This part holds the coil of an electromagnetic brake in a prosthetic knee.
- It sits on a steel core of Ø21, inside a metal sleeve with a bore of Ø28.8, between two steel plates 18.8 mm apart.
- The coil must give 420 ampere-turns at no more than 1.9 A, from a battery that may sag to 6 V.
- Both leads leave at the same end, through a Ø2.2 hole in the plate there, 12.9 mm from the axis.
- The winding must stay insulated from core, sleeve and plates, at 60 °C.
- The core is pushed in by hand after winding.
- 1,500 a year.

420 ampere-turns at 1.9 A call for about 222 turns. Wire of 0.4 mm, 0.44 over its enamel, gives 2.45 ohms, so 4.7 V drives it cold and about 5.4 V at 60 °C. Six layers of 37 turns fit, and an even number brings both leads back to one flange, where a 2.4 mm slot lets them out.

The body is moulded in PBT with 30% glass, which insulates and stays stiff in thin walls. The barrel is Ø23 and the flanges are 0.9 mm thick at the barrel, with R0.45 roots. Their Ø28.6 rims clear the sleeve by 0.1 mm.

Two mould pins form the bore and meet in its middle, so it opens from Ø21.05 there to Ø21.25 at the ends. Mouths of R1.35 lead the core in. The gate sits on a flat 0.6 mm deep, which keeps its vestige off the sleeve.

CAD program (build123d, mm):

```python
"""Bobbin."""

import math
from build123d import *

ROTORS, BLADE_T, GAP = 40, 0.2, 0.032
BLADE_STEP = BLADE_T + GAP
STACK = (2 * ROTORS + 1) * BLADE_STEP + GAP
BOBBIN_WALL, BOBBIN_BORE, BOBBIN_BARREL_D, BOBBIN_D, BOBBIN_TAPER = 0.9, (21.05, 21.25), 23, 28.6, 0.05  # bore and flanges have draft
BOBBIN_ROOT, BOBBIN_FLAT = BOBBIN_WALL / 2, 0.6  # the flanges' roots; a flat on their rims keeps the gate's vestige off the metal sleeve
DRAFT = 2
CUT = Mode.SUBTRACT


def polar(r, angle):
    return (r * math.cos(math.radians(angle)), r * math.sin(math.radians(angle)))


def outline(points, plane=Plane.XY, grown=0.0):
    with BuildSketch(plane) as sketch:
        Polygon(*points, align=None)
        if grown:
            offset(amount=grown, kind=Kind.INTERSECTION)
    return sketch.sketch


def slab(x, y, z):
    """A box between three pairs of limits."""
    return Solid.make_box(x[1] - x[0], y[1] - y[0], z[1] - z[0], Plane((x[0], y[0], z[0])))


BOBBIN_L = STACK - 0.1

barrel, rim, h = BOBBIN_BARREL_D / 2, BOBBIN_D / 2, BOBBIN_L / 2
mouth, root, flat = (BOBBIN_BORE[1] / 2, h), (barrel, h - BOBBIN_WALL), rim - BOBBIN_FLAT
run, rise = polar(rim / 2, 90 + DRAFT)
with BuildPart() as part:
    with BuildSketch(Plane.XZ) as sketch:
        Polygon((barrel, 0), root, (rim, h - BOBBIN_WALL + BOBBIN_TAPER), (rim, h - BOBBIN_TAPER), mouth, (BOBBIN_BORE[0] / 2, 0), align=None)
        for corner, radius in ((root, BOBBIN_ROOT), (mouth, BOBBIN_ROOT + BOBBIN_WALL)):
            fillet(sketch.vertices().sort_by_distance(corner)[0], radius)
        mirror(about=Plane.XZ)
    revolve(axis=Axis.Z)
    add(slab((-1.2, 1.2), (-BOBBIN_D, -barrel - BOBBIN_TAPER), (-h, 0)), mode=CUT)  # the leads' way out
    extrude(outline([(flat, 0), (flat + run, -rise), (BOBBIN_D, 0), (flat + run, rise)]), h, both=True, mode=CUT)  # the gate's flat

result = part.part
```
